Rear bearing shield of a servo motor, 96 mm square. Datum: front joint face, z rearward, x across, y up; angles from x.

- Stator at z 0: bore 79; M6 tie screws at (42.5, −19) and every 90°, heads at z 23; 3 mm pin at (44.2, −26.2), 6 deep.
- Coil ends and leads: 74.7 across, to z 19; near 210° the leads bend back as far as z 25. A 5.6 mm sensor socket passes at radius 30.2, 230°.
- Bearing 35 × 11 from z 17, 145 N. Clamp plate, 53 across: M3 at radius 22.5, 30/150/270°; 3 mm pegs at 90/210°.
- Resolver, 36.83 across, from z 31.7, lip 2.5: M3 clamps at radius 22.5, 90/210/330°.
- Housing at z 30.5: bore 72; M4 at (43.3, 25) and every 90°; 3 mm dowel at (39.5, 21).
- Connector at x −9, z 16.5, y 48.2: M3 on a 22.6 square, 16 mm lead hole, gasket 23.4 × 1.
- Earth screw M4: radius 31.5, 30°, z 19.
- Joint cords 1.5. 20,000 yearly.

Bearing, resolver, stator and housing all take their place from this one piece, so it is an A380 die casting with turned seats. The holes, grooves and connector seat are milled afterwards.

A 4 mm web carries a hub that stands out to both sides: the bearing seat opens forward and the resolver seat rearward. Six bosses round the hub take the plate's and the clamps' screws by turns. The hub's front face is at z 17.2, so the bearing stands 0.2 proud and the plate presses on its ring. The resolver's seat is 2.3 deep, which leaves its 2.5 lip proud for the clamps in the same way.

Pilots of 78.9 and 71.9 centre stator and housing. Both cord grooves are 1.15 deep, for 0.35 of squeeze. A 0.8 recess squeezes the connector's gasket by a fifth once its base lies on metal. A 7 mm hole in the web lets the sensor socket through.

CAD program (CadQuery, mm):

```python
"""Rear shield."""

import math
import cadquery as cq

FRAME = 96
LOBE = 60
EDGE_R = 2.5
RECESS_R = 7.5
SHIELD_INSET = 0.2
DRAFT = 0.6  # outside walls
CORE_DRAFT, CAST_R = 1.5, 0.8
STOCK = 0.6  # on faces that are machined
LEAD_IN, STEP_CHAMFER = 0.5, 0.3  # of pilots and seats, and of small steps
FRONT_L = 36.5
SHEET = 0.5
END_SHEETS, CORE_SHEETS = 5, 144
CORE_L = CORE_SHEETS * SHEET
REAR_L = 30.5
X_CORE = FRONT_L + END_SHEETS * SHEET
X_CORE_END = X_CORE + CORE_L
X_REAR = X_CORE_END + END_SHEETS * SHEET
RIB_T = 3
PILOT_D, PILOT_H, PILOT_PLAY = 79, 2, 0.1
SHIELD_WALL, SEAL_INSET, SEAL_LOBE_INSET, SEAL_ROUND_TIE = 5.3, 3, 3.4, 5.4
CORD = 1.5  # of the O-rings
GROOVE_W, GROOVE_DEPTH = 2, 1.15
HOUSING_RING_D = 74  # bore of the O-ring
EARTH_PIN_AT, HOUSING_DOWEL_AT = (44.2, -26.2), (39.5, 21)
EARTH_PIN_D = 3
EARTH_PIN_IN = 6
DOWEL_D = 3
DOWEL_IN = 6
TIE_AT = (42.5, -19)
TIE_D = 6
TIE_SEAT = 23
TIE_ROOM = 5.7
HOUSING_SCREW_AT = (43.3, 25)
PITCH = {3: 0.5, 4: 0.7, 5: 0.8, 6: 1}
CLEARANCE = {3: 3.4, 4: 4.5, 5: 5.5, 6: 6.6}
CORE_STOCK = 0.5  # by which a cored hole is narrower than its drill
HOUSING_THREAD = 8.5
PAD_THREAD = 5.6
SMALL_THREAD = 8.5
REAR_BEARING = (15, 35, 11, 21.4)
REAR_BEARING_Z = 17  # in the rear shield
SQUEEZE = 0.2  # by which a clamped ring stands proud of its seat: more than its width may lack
REAR_WEB = 26.5
REAR_HUB_D, SHOULDER_D = 44, 29
BOSS_R, BOSS_D, BOSS_TOP = 22.5, 8, 34  # six bosses round the hub
HUB_BLEND = 1.5  # between hub and bosses
PLATE_ANGLES, CLAMP_ANGLES = (30, 150, 270), (90, 210, 330)
HOUSING_PILOT_D, HOUSING_PILOT_BORE = 72, 68
SCREW_BOSS, SCREW_BOSS_FROM = (36.2, 17.8), 18.5  # inner corner of the boss round a housing screw
PAD_RIB_W, PAD_RIB_Y = 7.4, 39.8  # under a receptacle's screws
EARTH_R, EARTH_ANGLE, EARTH_SEAT, EARTH_BOSS_W = 31.5, 30, 19, 8.6
EARTH_THREAD = 7.6
SOCKET_HOLE_D = 7  # in the web, for the sensor's socket
PEG_HOLE_D = 3.2
PEG_HOLE_DEPTH = 2.2
TEETH, FIRST_TOOTH = 9, 50
SENSOR_SLOT = 4
SENSOR_R = 30.2
RESOLVER_D = 36.83
RESOLVER_LIP = 2.5
RESOLVER_PLAY = 0.02
RESOLVER_SEAT = RESOLVER_LIP - SQUEEZE
POWER_AT = (130, -9)
PAD_TOP, PAD_W = 48.2, 29
LEAD_HOLE_D, LEAD_DEPTH = 16, 9
GASKET_SEAT_D, GASKET_SEAT_DEPTH = 25, 0.8  # squeezes the gasket by a fifth when the base lies on its pad
BASE_HOLES = 22.6


def turned(x, y, angle):
    c, s = math.cos(math.radians(angle)), math.sin(math.radians(angle))
    return x * c - y * s, x * s + y * c


def swung(corners, angle):
    return [(*turned(x, y, angle), *rest) for x, y, *rest in corners]


def around(corners, count):
    return [c for k in range(count) for c in swung(corners, 360 * k / count)]


def mirrored(corners):
    return [(x, -y, *rest) for x, y, *rest in corners[::-1]]


def both_sides(corners):
    return corners + mirrored(corners)


def on_circle(radius, angles):
    return [turned(radius, 0, a) for a in angles]


def lean(height, angle=CORE_DRAFT):
    return height * math.tan(math.radians(angle))


def level(z):
    return cq.Plane((0, 0, z), (1, 0, 0), (0, 0, 1))


def heading(start, end):
    dx, dy = end[0] - start[0], end[1] - start[1]
    length = math.hypot(dx, dy)
    return dx / length, dy / length


def bends(corners):
    """Each corner's place and radius, with the directions in which the outline comes and goes."""
    found = []
    for k, corner in enumerate(corners):
        radius = corner[2] if len(corner) > 2 else 0
        way_in, way_out = heading(corners[k - 1], corner), heading(corner, corners[(k + 1) % len(corners)])
        found.append((corner[0], corner[1], radius, way_in, way_out))
    return found


def inset(corners, by):
    """Counterclockwise corners moved inward, with their arcs about the same centres."""
    moved = []
    for x, y, r, (ux, uy), (vx, vy) in bends(corners):
        k = by / (1 + ux * vx + uy * vy)
        if r:
            r -= by if ux * vy - uy * vx > 0 else -by
        moved.append((x - k * (uy + vy), y + k * (ux + vx), r))
    return moved


def figure(corners, plane):
    """A closed outline through corners (x, y) or (x, y, radius)."""
    outline = cq.Workplane(plane)
    for k, (x, y, r, (ux, uy), (vx, vy)) in enumerate(bends(corners)):
        dot, cross = ux * vx + uy * vy, ux * vy - uy * vx
        t = r * abs(cross) / (1 + dot)
        start, end = (x - ux * t, y - uy * t), (x + vx * t, y + vy * t)
        outline = outline.lineTo(*start) if k else outline.moveTo(*start)
        if r:
            sagitta = r / math.sqrt((1 + dot) / 2) - r
            bx, by = heading((ux, uy), (vx, vy))
            outline = outline.threePointArc((x + bx * sagitta, y + by * sagitta), end)
    return outline.close()


def revolved(corners):
    """A body turned about z, from a half section through corners (r, z) or (r, z, radius)."""
    return figure(corners, "XZ").revolve(360, (0, 0, 0), (0, 1, 0))


def between(first, last):
    """The body with straight walls between two outlines."""
    return cq.Workplane(obj=cq.Solid.makeLoft([first.val(), last.val()], True))


def drafted(corners, start, end, angle=CORE_DRAFT):
    """A prism along z that narrows away from its start."""
    return between(figure(corners, level(start)), figure(inset(corners, lean(abs(end - start), angle)), level(end)))


def cast_room(corners, mouth, floor):
    """What a core of the die leaves free: drafted, and rounded at its floor."""
    return drafted(corners, mouth, floor).faces(">Z").edges().fillet(CAST_R)


def bores(places, d, depth, plane):
    """Flat-bottomed holes from a plane, against its normal."""
    return cq.Workplane(plane).pushPoints(places).circle(d / 2).extrude(-depth)


def drill_depth(d, thread):
    return thread + 1.6 * PITCH[d]


def tapped(places, d, thread, plane):
    """Blind tapped holes: the thread at its major diameter, and the tap drill's room below it."""
    return bores(places, d, thread, plane).union(bores(places, d - PITCH[d], drill_depth(d, thread), plane))


def dowel_seat(plane, place):
    """Reamed, with the drill's room below it."""
    return bores([place], DOWEL_D, DOWEL_IN, plane).union(bores([place], DOWEL_D - 0.2, DOWEL_IN + 0.6, plane))


def facing_front(z):
    """The plane of a face that looks toward -z; its y is the piece's -y."""
    return cq.Plane((0, 0, z), (1, 0, 0), (0, 0, -1))


def from_front(places):
    return [(x, -y) for x, y in places]


def body_corners(inset=0):
    side, lobe = FRAME / 2 - inset, LOBE / 2 - inset
    return around([(side, -lobe, EDGE_R - inset), (side, lobe, EDGE_R - inset), (lobe, lobe, RECESS_R + inset)], 4)


def seal_corners():
    """The middle line of a shield's O-ring: along the wall, and inside the tie screws."""
    side, lobe, boss = FRAME / 2 - SEAL_INSET, LOBE / 2 - SEAL_LOBE_INSET, TIE_AT[0] - SEAL_ROUND_TIE
    bend = TIE_AT[1] + lean(SEAL_ROUND_TIE, 22.5)
    return around([(boss, -lobe, 2.8), (boss, bend, SEAL_ROUND_TIE), (side, bend + side - boss, 6), (side, lobe, 4), (lobe, lobe, 7.5)], 4)


def shield_room_corners():
    """The room for the coil ends follows the outside; what it leaves of the pilot are eight lugs."""
    side, lobe, (x, y) = FRAME / 2 - SHIELD_WALL, LOBE / 2 - SHIELD_WALL, TIE_AT
    return around([(x - 7.4, -lobe, 2), (x - 8.1, y + 3.4, 3), (side, y + 11.2, 4), (side, lobe, 2.5), (lobe, lobe, 7.6)], 4)


def head_room(at, room):
    """Corners of the notch for a screw's head, open to the side and to the nearer recess."""
    (x, y), way = at, math.copysign(1, at[1])
    corners = [(x - room, y - way * room, room - 1.5), (FRAME / 2 + 4, y - way * room), (FRAME / 2 + 4, way * (LOBE / 2 + 4)), (x - room, way * (LOBE / 2 + 4))]
    return corners if way > 0 else corners[::-1]


def cored(places, d, mouth, floor):
    """Tapered holes that the die's pins leave, d across at the mouth."""
    depth = mouth - floor
    return cq.Compound.makeCompound([
        cq.Solid.makeCone(d / 2, d / 2 - lean(depth), depth, cq.Vector(x, y, mouth), cq.Vector(0, 0, -1)) for x, y in places])


def pad(y, start, end):
    """The raised seat of a receptacle, as cast."""
    top, foot = PAD_TOP + STOCK + 0.1, FRAME / 2 - 2
    return drafted([(y - PAD_W / 2, foot), (y + PAD_W / 2, foot), (y + PAD_W / 2, top, 0.6), (y - PAD_W / 2, top, 0.6)], start, end, DRAFT)


def pad_rib(middle, floor, mouth):
    """Metal for the blind threads of a receptacle, along the roof of a casting's room."""
    left, right, roof = middle - PAD_RIB_W / 2, middle + PAD_RIB_W / 2, FRAME / 2 - 1.5
    return drafted([(left, PAD_RIB_Y, 3.4), (right, PAD_RIB_Y, 3.4), (right, roof), (left, roof)], floor, mouth, 1)


def hub_outline(z, inset=0):
    """The hub with its six bosses, blended into each other."""
    hub, boss, blend = REAR_HUB_D / 2, BOSS_D / 2, HUB_BLEND
    to_blend = hub + blend
    swing = math.degrees(math.acos((to_blend**2 + BOSS_R**2 - (boss + blend) ** 2) / (2 * to_blend * BOSS_R)))
    cx, cy = turned(to_blend, 0, -swing)
    (ax, ay), (bx, by) = heading((cx, cy), (0, 0)), heading((cx, cy), (BOSS_R, 0))
    mx, my = heading((0, 0), (ax + bx, ay + by))
    r = blend + inset
    foot, middle, flank = (cx + ax * r, cy + ay * r), (cx + mx * r, cy + my * r), (cx + bx * r, cy + by * r)
    tip = (BOSS_R + boss - inset, 0)
    outline = cq.Workplane(level(z)).moveTo(*turned(*foot, 30))
    for angle in range(30, 390, 60):
        outline = (
            outline.threePointArc(turned(*middle, angle), turned(*flank, angle))
            .threePointArc(turned(*tip, angle), turned(flank[0], -flank[1], angle))
            .threePointArc(turned(middle[0], -middle[1], angle), turned(foot[0], -foot[1], angle))
            .threePointArc(turned(hub - inset, 0, angle + 30), turned(*foot, angle + 60))
        )
    return outline.close()


def pad_plane(at, x0):
    """The machined seat of the receptacle at that place, in a casting that begins at x0."""
    return cq.Plane((at[1], PAD_TOP, at[0] - x0), (0, 0, 1), (0, 1, 0))


def pad_cuts(at, x0):
    plane = pad_plane(at, x0)
    return (
        cq.Workplane(plane).box(60, PAD_W + 2, 3, centered=(True, True, False))
        .union(bores([(0, 0)], LEAD_HOLE_D, LEAD_DEPTH, plane))
        .union(bores([(0, 0)], GASKET_SEAT_D, GASKET_SEAT_DEPTH, plane))
        .union(tapped(BASE_SCREWS, 3, PAD_THREAD, plane))
    )


def seal_groove():
    """The face groove of the shield's O-ring along its middle line."""
    outer, inner = inset(seal_corners(), -GROOVE_W / 2), inset(seal_corners(), GROOVE_W / 2)
    return figure(outer, level(0)).extrude(GROOVE_DEPTH).cut(figure(inner, level(0)).extrude(GROOVE_DEPTH))


def housing_seal_groove():
    r = (HOUSING_RING_D + CORD) / 2
    return cq.Workplane(level(REAR_L)).circle(r + GROOVE_W / 2).circle(r - GROOVE_W / 2).extrude(-GROOVE_DEPTH)


def cast_pilot(d, face, height):
    """A pilot on a joint face, with its stock; the height's sign is the side on which it stands."""
    r, stock = d / 2, math.copysign(STOCK, height)
    return revolved([(0, face), (r + 1.8, face), (r + 1.8, face + stock), (r + STOCK, face + stock, CAST_R), (r + STOCK - 0.2, face + height + stock), (0, face + height + stock)])


def round_pilot(d, face, way):
    """What the lathe takes off a joint face that has a pilot; way: the side on which the pilot stands."""
    r, tip = (d - PILOT_PLAY) / 2, face + way * PILOT_H
    return revolved([(r - 4, tip), (r - LEAD_IN, tip), (r, tip - way * LEAD_IN), (r, face), (FRAME, face), (FRAME, tip + way), (r - 4, tip + way)])


TIE_PLACES = around([TIE_AT], 4)
HOUSING_SCREW_PLACES = around([HOUSING_SCREW_AT], 4)
PLATE_PLACES = on_circle(BOSS_R, PLATE_ANGLES)
CLAMP_PLACES = on_circle(BOSS_R, CLAMP_ANGLES)
EARTH_PLACE = turned(EARTH_R, 0, EARTH_ANGLE)
PEG_PLACES = CLAMP_PLACES[:2]
BASE_SCREWS = around([(BASE_HOLES / 2, BASE_HOLES / 2)], 4)
TOOTH_ANGLES = [FIRST_TOOTH + 360 * k / TEETH for k in range(TEETH)]
HALF_PITCH = 180 / TEETH
SLOT_ANGLES = [a + HALF_PITCH for a in TOOTH_ANGLES]
SENSOR_ANGLE = SLOT_ANGLES[SENSOR_SLOT]
SENSOR_PLACE = turned(SENSOR_R, 0, SENSOR_ANGLE)


def rear_shield_casting():
    joint, tip, hub_face, top = REAR_L + STOCK, -PILOT_H - STOCK, REAR_BEARING_Z - STOCK, BOSS_TOP + STOCK
    seat, floor = REAR_BEARING[1] / 2 - 0.4, REAR_BEARING_Z + REAR_BEARING[2] - STOCK
    web = REAR_WEB + 1
    casting = (
        drafted(body_corners(SHIELD_INSET), -STOCK, joint, DRAFT)
        .union(pad(POWER_AT[1], -STOCK, joint))
        .union(cast_pilot(PILOT_D, 0, -PILOT_H))
    )
    # Pilot ring for the housing, and the web inside it
    casting = casting.union(cast_pilot(HOUSING_PILOT_D, REAR_L, PILOT_H))
    casting = casting.cut(revolved([(0, REAR_L), (HOUSING_PILOT_BORE / 2 - 0.2, REAR_L, 0.8), (HOUSING_PILOT_BORE / 2, joint + PILOT_H), (0, joint + PILOT_H)]))
    # Room for the coil ends, with bosses for the screws of housing and receptacle
    casting = casting.cut(cast_room(shield_room_corners(), tip, REAR_WEB))
    (x, y), side, lobe = SCREW_BOSS, FRAME / 2 - 2, LOBE / 2 - 2
    for angle in (0, 90, 180, 270):
        casting = casting.union(drafted(swung([(x, y, 4), (side, y), (side, lobe), (x, lobe)], angle), web, SCREW_BOSS_FROM))
    for middle in (POWER_AT[1] - BASE_HOLES / 2, POWER_AT[1] + BASE_HOLES / 2):
        casting = casting.union(pad_rib(middle, REAR_L, -STOCK))
    # Hub with its six bosses, to both sides of the web
    for end in (hub_face, top):
        casting = casting.union(between(hub_outline(web), hub_outline(end, lean(abs(end - web)))))
    for angle in PLATE_ANGLES:
        rib = [(BOSS_R, -RIB_T / 2), (FRAME / 2 - 2, -RIB_T / 2), (FRAME / 2 - 2, RIB_T / 2), (BOSS_R, RIB_T / 2)]
        casting = casting.union(drafted(swung(rib, angle), web, web - 8))
    earth = both_sides([(REAR_HUB_D / 2 - 2, -EARTH_BOSS_W / 2), (EARTH_R + EARTH_BOSS_W / 2, -EARTH_BOSS_W / 2, 4)])
    casting = casting.union(drafted(swung(earth, EARTH_ANGLE), web, EARTH_SEAT))
    casting = casting.cut(revolved([
        (0, hub_face), (seat, hub_face), (seat - 0.3, floor, 0.8), (SHOULDER_D / 2 - 0.4, floor), (SHOULDER_D / 2 - 0.6, top - RESOLVER_SEAT),
        (RESOLVER_D / 2 - 0.6, top - RESOLVER_SEAT, 0.8), (RESOLVER_D / 2 - 0.4, top), (0, top)]))
    for angle in (0, 90, 180, 270):
        casting = casting.cut(drafted(swung(head_room(TIE_AT, TIE_ROOM), angle), joint, TIE_SEAT))
    casting = casting.cut(cored(TIE_PLACES, CLEARANCE[TIE_D] - CORE_STOCK, TIE_SEAT, -STOCK))
    return casting.cut(cored(HOUSING_SCREW_PLACES, 4 - PITCH[4] - CORE_STOCK, joint, REAR_L - HOUSING_THREAD + 1))


seat, shoulder, resolver = REAR_BEARING[1] / 2, SHOULDER_D / 2, (RESOLVER_D + RESOLVER_PLAY) / 2
hub_face, floor, clear = REAR_BEARING_Z + SQUEEZE, REAR_BEARING_Z + REAR_BEARING[2], BOSS_R + BOSS_D / 2 + 0.3
shield = (
    rear_shield_casting()
    .cut(round_pilot(PILOT_D, 0, -1))
    .cut(round_pilot(HOUSING_PILOT_D, REAR_L, 1))
)
# Bearing seat and resolver seat, H7
shield = shield.cut(revolved([
    (0, hub_face - 1), (clear, hub_face - 1), (clear, hub_face), (seat + LEAD_IN, hub_face), (seat, hub_face + LEAD_IN), (seat, floor), (shoulder, floor), (shoulder, BOSS_TOP - RESOLVER_SEAT),
    (resolver, BOSS_TOP - RESOLVER_SEAT), (resolver, BOSS_TOP - STEP_CHAMFER), (resolver + STEP_CHAMFER, BOSS_TOP), (clear, BOSS_TOP), (clear, BOSS_TOP + 1), (0, BOSS_TOP + 1)]))
shield = (
    shield.cut(seal_groove())
    .cut(housing_seal_groove())
    .cut(bores(TIE_PLACES, CLEARANCE[TIE_D], TIE_SEAT, level(TIE_SEAT)))
    .cut(bores(PLATE_PLACES, CLEARANCE[3], BOSS_TOP - REAR_BEARING_Z, level(BOSS_TOP)))
    .cut(bores([SENSOR_PLACE], SOCKET_HOLE_D, REAR_L + PILOT_H - REAR_WEB, level(REAR_L + PILOT_H)))
    .cut(tapped(CLAMP_PLACES, 3, SMALL_THREAD, level(BOSS_TOP)))
    .cut(tapped(HOUSING_SCREW_PLACES, 4, HOUSING_THREAD, level(REAR_L)))
    .cut(tapped(from_front([EARTH_PLACE]), 4, EARTH_THREAD, facing_front(EARTH_SEAT)))
    .cut(dowel_seat(level(REAR_L), HOUSING_DOWEL_AT))
    .cut(bores(from_front([EARTH_PIN_AT]), EARTH_PIN_D, EARTH_PIN_IN, facing_front(0)))
    .cut(bores(from_front(PEG_PLACES), PEG_HOLE_D, PEG_HOLE_DEPTH, facing_front(hub_face)))
    .cut(pad_cuts(POWER_AT, X_REAR))
)

result = shield
```
